Under each room of a dog kennel a tray catches urine, holds at least 5 litres, and is drawn out forward by hand on two wires with the room closed. Measured inward from the side wall, the wires lie at 139 and 379 mm and the space ends at 527 mm; measured from mid-depth, upturned stops stand 352 mm to the rear and catches 4 mm high, over which the tray is lifted, have their holding faces 334 mm to the front. Overhead strips 37 mm above the wires drip at 24 and 495 mm from the side wall and 323 mm either side of mid-depth, so the basin must reach beyond those lines; 4,000 trays a year are washed with disinfectant.

PP stands up to urine and disinfectant, and vacuum forming gives a one-piece basin without a seam. The tray is 524 x 704 mm outside, which leaves about 3 mm across the space and lets its rear edge meet the stops.

The basin is about 490 x 670 mm at its brim, so every drip line falls inside it. At 28 mm high it holds about 8 litres, and still passes under the strips when lifted over the catches.

The skin is only 1.8 mm, so the edge is turned over: a 10 mm flat rim, a 12 mm skirt and a 4 mm lip to trim on. The rim stiffens the sides and hangs over the catches, while the basin's foot, about 331 mm from mid-depth, drops in behind them. Walls drafted by 12 degrees let the part leave its tool. The upright corners grow from a radius of about 8 mm at the basin's foot to 30 mm at the lip.

The part in FreeCAD (millimetres):

```python
"""Tray. Its underside lies on the wires at z = 0; the origin is its middle, at mid-depth and 264 mm from the side wall, with y along the depth."""

from math import cos, radians, sin, tan

import FreeCAD as App
import Part
from FreeCAD import Vector

TRAY_W = 524
TRAY_L = 704
TRAY_H = 28
TRAY_R = 30
TRAY_RIM, TRAY_SKIRT, TRAY_DRAFT, TRAY_FILLET = 10, 12, 12, 3.5
TRAY_LIP = 4  # a flat to trim on
TRAY_T = 1.8


def tray_line():
    """The middle of the tray's skin (x, z), from the flat floor over the rim to the trimmed lip."""
    slope, low, top = tan(radians(TRAY_DRAFT)), TRAY_T / 2, TRAY_H - TRAY_T / 2
    foot = TRAY_W / 2 - TRAY_LIP
    outer = foot - TRAY_SKIRT * slope
    inner = outer - TRAY_RIM
    return [(TRAY_W / 2 - TRAY_R + TRAY_LIP, low), (inner - (top - low) * slope, low), (inner, top), (outer, top),
            (foot, top - TRAY_SKIRT), (TRAY_W / 2, top - TRAY_SKIRT)]


def skin_side(points, d):
    """One side of the skin, with sharp corners, at the distance d above the middle line."""
    shift = d * (1 / cos(radians(TRAY_DRAFT)) - tan(radians(TRAY_DRAFT)))
    return [(x + k * shift, z + d) for (x, z), k in zip(points, (0, -1, -1, 1, 1, 0))]


def rounded_face(corners, radii):
    """A flat face with the given corners, each rounded to its radius (0 for a sharp one)."""
    bends = []
    for i, (corner, radius) in enumerate(zip(corners, radii)):
        back = (corners[i - 1] - corner).normalize()
        ahead = (corners[(i + 1) % len(corners)] - corner).normalize()
        half = back.getAngle(ahead) / 2
        length = radius / tan(half)
        middle = corner + (back + ahead).normalize() * (radius / sin(half) - radius)
        bends.append((corner + back * length, middle, corner + ahead * length))

    edges = []
    for i, (start, middle, end) in enumerate(bends):
        edges.append(Part.LineSegment(bends[i - 1][2], start).toShape())
        if radii[i] > 0:
            edges.append(Part.Arc(start, middle, end).toShape())
    return Part.Face(Part.Wire(edges))


points = tray_line()
floor_inset = TRAY_W / 2 - points[0][0]
floor_w, floor_l = TRAY_W - 2 * floor_inset, TRAY_L - 2 * floor_inset
floor = Part.makeBox(floor_w, floor_l, TRAY_T, Vector(-floor_w / 2, -floor_l / 2, 0))
upright = [e for e in floor.Edges if abs(e.Vertexes[0].Z - e.Vertexes[1].Z) > TRAY_T / 2]
floor = floor.makeFillet(TRAY_R - floor_inset, upright)

# the bends have one centre for both sides of the skin
upper, lower = skin_side(points, TRAY_T / 2), skin_side(points, -TRAY_T / 2)
tight, wide = TRAY_FILLET - TRAY_T / 2, TRAY_FILLET + TRAY_T / 2
upper_radii = [0, tight, wide, wide, tight, 0]
lower_radii = [0, wide, tight, tight, wide, 0]

# the profile stands where the straight side meets the corner
corner_x, corner_y = TRAY_W / 2 - TRAY_R, TRAY_L / 2 - TRAY_R
profile = rounded_face([Vector(x, corner_y, z) for x, z in upper + lower[::-1]], upper_radii + lower_radii[::-1])

origin, up = Vector(0, 0, 0), Vector(0, 0, 1)
pivot = Vector(corner_x, corner_y, 0)
side = profile.extrude(Vector(0, -2 * corner_y, 0))
corner = profile.revolve(pivot, up, 90)
end = profile.rotated(pivot, up, 90).extrude(Vector(-2 * corner_x, 0, 0))

half_rim = [side, corner, end, corner.mirror(origin, Vector(1, 0, 0))]
rim = half_rim + [piece.rotated(origin, up, 180) for piece in half_rim]

result = floor.multiFuse(rim).removeSplitter()
Part.show(result)
```
